The drone's left outer wing plugs onto the centre section at x = 395 mm. Design the rib that ends the centre section there, 60 a year. y runs aft from the rotors' middle, z up from the ground. Everything that crosses the seam runs parallel to the spar, swept 23° aft in a plane that falls 1° toward the tail.

- Wing section: y = -126 to 170, 27 mm above z = 212 and 11 mm below; skins 0.7 mm. The seam gap is 0.6 mm.
- Spar sleeve, 22 mm: y = -37.4, z = 220.6, ending here.
- Steel pin on the outer wing, 6 mm, entering 20 mm: y = 80, z = 214. It takes the wing's twist, about 26 N up or down.
- Electrical socket, 20 x 8 x 12 mm: y = 14, z = 215.
- Locking tongue, 15 x 5 mm, entering 25 mm: y = 50, z = 210. An M4 screw from below fixes it, 17 mm inboard along the tongue.

The joint is opened at every outing.

Four features enter 23° off square to the rib's face, the flanges stand square to it and the insert's hole comes from below, which would take several set-ups to machine. Sintered PA12 gives the plate and all its sockets in one piece, without tooling.

The plate is 2 mm thick and lies 0.8 mm under the wing's surface. Flanges 10 mm wide and 1.8 mm thick run from sleeve to pin, top and bottom. They stiffen the stretch that carries the twist and widen the glue faces for the skins.

The sleeve's boss has a 1.9 mm wall. The pin's bore is 6.3 mm, so the wing slides on by hand, and its boss is 24 mm deep for 20 mm of pin. A 90° countersink guides the pin in. It lies square to the face and is 8.3 mm across, since the slanting bore's mouth is 6.8 mm long there. One 0.7 mm deep, square to the pin from the middle of the seam gap, would miss the mouth's front edge by 1 mm and cut a groove 1 mm behind the rear edge.

Over the tongue lies a block 19 mm wide and 9 mm thick with a hole for a threaded M4 insert, since nylon threads would wear. The slot beneath is 15.6 mm wide. The screw draws the tongue up against the block.

A window ahead of the sleeve saves weight, and the plate stops at y = 148, before the tail gets thin.

The part in FreeCAD (millimetres):

```python
"""Left seam rib."""

import math
import FreeCAD as App
import Part
from FreeCAD import Vector

UP, DOWN = 1, -1
WALL = 0.7
BOND = 0.1
FRAME_DEPTH = WALL + BOND  # ribs and bulkheads lie this far under the outer surface
WING_Z = 212
SEAM_X, SEAM_GAP = 395, 0.6
FACE = SEAM_X - SEAM_GAP / 2
SEAM_LEAD, SEAM_TRAIL = -126, 170
LEAD_SWEEP, TRAIL_SWEEP = 25, 18
TIP_X = 1150
SEAM_UP, TIP_UP = 27, 14.5
SEAM_DOWN, TIP_DOWN = 11, 8  # underside of the section
TRAIL_HALF = 1.1
CREST = 0.3  # share of the chord at which the section is thickest
REFLEX = 1.15
ROOT_BLEND = (95, 95, 42, 36, 14, 14, 4)
TIP_BLEND = (1178, 42, 24, 0, 14, 8, 7)
BOOM_BLEND, BOOM_FILLET = 20, 8  # growth of both edges and of the underside at the booms
BOOM_X = 323
BOOM_HALF = 22
SPAR_Y, SPAR_Z, SPAR_SWEEP = -205, 223.5, 23
SPAR_DROOP = 1  # the spars' plane falls aft, so that they pass over the boom tubes and end in the middle of the thin tips
SLEEVE_D = 22
RIB_RIM = 4.5
END_RIB, SEAM_FLANGE = 2, (10, 1.8)
PLUG_AT, PLUG_SIZE = (14, 215), (20, 8, 12)
LOCK_AT, LOCK_REACH, TONGUE_SIZE = (50, 210), 17, (15, 5, 25)
PIN_AT = (80, 214)
PIN_D = 6
INSERT = (5, 6)


def tan(angle):
    return math.tan(math.radians(angle))


def cos(angle):
    return math.cos(math.radians(angle))


def sin(angle):
    return math.sin(math.radians(angle))


def spaced(first, last, count):
    return [first + (last - first) * k / (count - 1) for k in range(count)]


def inset(outline, at, depth):
    """The points of outline(at), moved within their plane until they lie depth under the surface."""
    step = 0.05
    points, before, after = ([Vector(y, z, 0) for y, z in outline(at + k * step)] for k in (0, -1, 1))
    moved = []
    for k, point in enumerate(points):
        way = Vector()
        if k > 0:
            way += (point - points[k - 1]).normalize()
        if k < len(points) - 1:
            way += (points[k + 1] - point).normalize()
        inward = Vector(-way.y, way.x, 0).normalize()
        slope = (after[k] - before[k]).dot(inward) / (2 * step)
        moved.append(point + inward * (depth * math.hypot(1, slope)))
    return moved


def thickness(share):
    """Half thickness of a NACA four-digit section along its chord, 1 at the crest."""
    return 2.969 * math.sqrt(share) - 1.26 * share - 3.516 * share ** 2 + 2.843 * share ** 3 - 1.036 * share ** 4


def camber(share):
    """A mean line that is reflexed at its tail, 1 at the crest."""
    return share * (1 - share) * (1 - REFLEX * share) / (CREST * (1 - CREST) * (1 - REFLEX * CREST))


def aerofoil_height(row, share, way):
    _, _, up, down, heel = row
    return (up - down) / 2 * camber(share) + way * ((up + down) / 2 * thickness(share) + heel * share ** 2)


def aerofoil(row, short=0, count=33):
    """From the trailing edge over the top and back underneath. row: leading edge, trailing edge, top, underside, heel."""
    lead, trail = row[:2]
    points = []
    for turn in spaced(-1, 1, count):
        share = (0.75 * (1 - cos(90 * turn)) + 0.25 * abs(turn) ** 3) * (1 - short / (trail - lead))
        points.append((lead + share * (trail - lead), aerofoil_height(row, share, UP if turn < 0 else DOWN)))
    return points


def wing_row(x):
    out = (x - SEAM_X) / (TIP_X - SEAM_X)
    root = max(1 - (x - ROOT_BLEND[0]) / ROOT_BLEND[1], 0) ** 3
    tip = max(1 - (TIP_BLEND[0] - x) / TIP_BLEND[1], 0) ** 3
    boom = 1 / (1 + ((x - BOOM_X) / (BOOM_HALF + 1)) ** 6)
    fore, aft, top, under, heel = (root * a + tip * b for a, b in zip(ROOT_BLEND[2:], TIP_BLEND[2:]))
    return (SEAM_LEAD + (x - SEAM_X) * tan(LEAD_SWEEP) - fore - boom * BOOM_BLEND,
            SEAM_TRAIL + (x - SEAM_X) * tan(TRAIL_SWEEP) + aft + boom * BOOM_BLEND,
            SEAM_UP + (TIP_UP - SEAM_UP) * out + top,
            SEAM_DOWN + (TIP_DOWN - SEAM_DOWN) * out + under + boom * BOOM_FILLET,
            TRAIL_HALF + heel)


def wing_height(x, y, way):
    row = wing_row(abs(x))
    return WING_Z + aerofoil_height(row, (y - row[0]) / (row[1] - row[0]), way)


def wing_section(x, depth):
    """An aerofoil with a blunt trailing edge."""
    points = inset(lambda at: aerofoil(wing_row(at), depth), x, depth)
    points = [Vector(x, p.x, p.y + WING_Z) for p in points]
    curve = Part.BSplineCurve()
    curve.interpolate(Points=points, Parameters=[float(k) for k in range(len(points))])
    return Part.Wire([curve.toShape(), Part.makeLine(points[-1], points[0])])


def wing_body(depth, start, end):
    return Part.makeLoft([wing_section(x, depth) for x in (start, end)], True)


def spar_y(x):
    return SPAR_Y + abs(x) * tan(SPAR_SWEEP) * cos(SPAR_DROOP)


def spar_z(x):
    return SPAR_Z - abs(x) * tan(SPAR_SWEEP) * sin(SPAR_DROOP)


def swept_plane(point):
    """At a point of the left side: z runs outward along the spar, x aft and y up."""
    droop = App.Rotation(Vector(1, 0, 0), -SPAR_DROOP)
    aft = droop.multVec(Vector(-sin(SPAR_SWEEP), cos(SPAR_SWEEP), 0))
    out = droop.multVec(Vector(cos(SPAR_SWEEP), sin(SPAR_SWEEP), 0))
    return App.Placement(point, App.Rotation(aft, out.cross(aft), out, "ZXY"))


def seam_plane(at):
    return swept_plane(Vector(SEAM_X, *at))


# z runs down, square to the tongue
LOCK_PLANE = seam_plane(LOCK_AT) * App.Placement(Vector(0, 0, -LOCK_REACH), App.Rotation(Vector(1, 0, 0), 90))


def rib_window(x, front, back):
    """Centre, length and height of a lightening slot that leaves a rim all round."""
    top = min(wing_height(x, y, UP) for y in (front + 3, back - 3)) - RIB_RIM
    bottom = max(wing_height(x, y, DOWN) for y in (front + 3, back - 3)) + RIB_RIM
    return ((front + back) / 2, (top + bottom) / 2), back - front, round(top - bottom)


def rod(plane, diameter, start, end):
    return Part.makeCylinder(diameter / 2, end - start, Vector(0, 0, start)).transformed(plane.toMatrix())


def bar(plane, width, height, start, end):
    box = Part.makeBox(width, height, end - start, Vector(-width / 2, -height / 2, start))
    return box.transformed(plane.toMatrix())


def slot_prism(x, centre, length, height, depth):
    """A slot with round ends along y, from x to x + depth."""
    y, z = centre
    radius = height / 2
    half = length / 2 - radius
    a, b = Vector(x, y - half, z - radius), Vector(x, y + half, z - radius)
    c, d = Vector(x, y + half, z + radius), Vector(x, y - half, z + radius)
    outline = Part.Wire([
        Part.makeLine(a, b),
        Part.Arc(b, Vector(x, y + length / 2, z), c).toShape(),
        Part.makeLine(c, d),
        Part.Arc(d, Vector(x, y - length / 2, z), a).toShape(),
    ])
    return Part.Face(outline).extrude(Vector(depth, 0, 0))


def lead_in(plane, diameter):
    """A 90° countersink square to the rib's face, where the axis of a seam plane meets it."""
    mouth = plane.multVec(Vector(0, 0, -SEAM_GAP / 2 / cos(SPAR_SWEEP)))
    return Part.makeCone(diameter / 2, 0, diameter / 2, mouth, Vector(-1, 0, 0))


def trimmed(shape):
    """What lies inboard of the rib's face."""
    return shape.cut(Part.makeBox(60, 500, 200, Vector(FACE, -250, 110)))


SPAR_AT = (spar_y(SEAM_X), spar_z(SEAM_X))


def seam_flanges():
    """They stiffen the seam rib from the sleeve to the rear pin, and widen its glue faces."""
    (width, thick), stations = SEAM_FLANGE, spaced(SPAR_AT[0] - 12, PIN_AT[0] + 6, 5)
    body = wing_body(FRAME_DEPTH, FACE - width, FACE - END_RIB)
    flanges = []
    for way in (UP, DOWN):
        points = [Vector(FACE, y, wing_height(FACE, y, way) - way * (FRAME_DEPTH + thick)) for y in stations]
        points += [Vector(FACE, y, WING_Z + way * 40) for y in (stations[-1], stations[0])]
        outline = Part.makePolygon(points + points[:1])
        flanges.append(body.common(Part.Face(outline).extrude(Vector(-width, 0, 0))))
    return flanges


def end_rib():
    """The plate and bosses that both sides of the left seam have."""
    rib = wing_body(FRAME_DEPTH, FACE - END_RIB, FACE)
    rib = rib.cut(Part.makeBox(20, 60, 20, Vector(SEAM_X - 10, SEAM_TRAIL - 22, WING_Z - 10)))
    rib = rib.fuse(seam_flanges()).removeSplitter()
    rib = rib.fuse([
        rod(seam_plane(SPAR_AT), SLEEVE_D + 4, -16, 8),
        rod(seam_plane(PIN_AT), PIN_D + 5, -24, 8),
        bar(seam_plane(PLUG_AT), PLUG_SIZE[0] + 3.4, PLUG_SIZE[1] + 3.4, -PLUG_SIZE[2], 8),
    ])
    rib = trimmed(rib).removeSplitter()
    rib = rib.cut(rod(seam_plane(SPAR_AT), SLEEVE_D + 2 * BOND, -30, 30))
    rib = rib.cut(bar(seam_plane(PLUG_AT), PLUG_SIZE[0] + 2 * BOND, PLUG_SIZE[1] + 2 * BOND, -30, 30))
    centre, length, height = rib_window(SEAM_X, SEAM_LEAD + 20, SPAR_AT[0] - 22)
    return rib.cut(slot_prism(FACE - 2 * END_RIB, centre, length, height, 4 * END_RIB))


def make_left_seam_rib():
    """Ends the centre section: socket for the rear pin, and the lock's boss with the hole for its insert."""
    width, thick, length = TONGUE_SIZE
    boss, slot = (seam_plane(LOCK_AT) * App.Placement(Vector(0, lift, 0), App.Rotation())
                  for lift in (thick / 2 + 4.5, -0.2))
    rib = end_rib().fuse(bar(boss, width + 4, 9, -length, 6))
    rib = trimmed(rib).removeSplitter()
    rib = rib.cut(bar(slot, width + 0.6, thick + 0.4, -length - 2, 10))
    rib = rib.cut(rod(LOCK_PLANE, INSERT[0], -thick - 10, 0))
    rib = rib.cut(rod(seam_plane(PIN_AT), PIN_D + 0.3, -30, 10))
    rib = rib.cut(lead_in(seam_plane(PIN_AT), PIN_D + 2.3))  # wider than the oblique bore's mouth all round
    return rib.removeSplitter()


result = make_left_seam_rib()
Part.show(result)
```
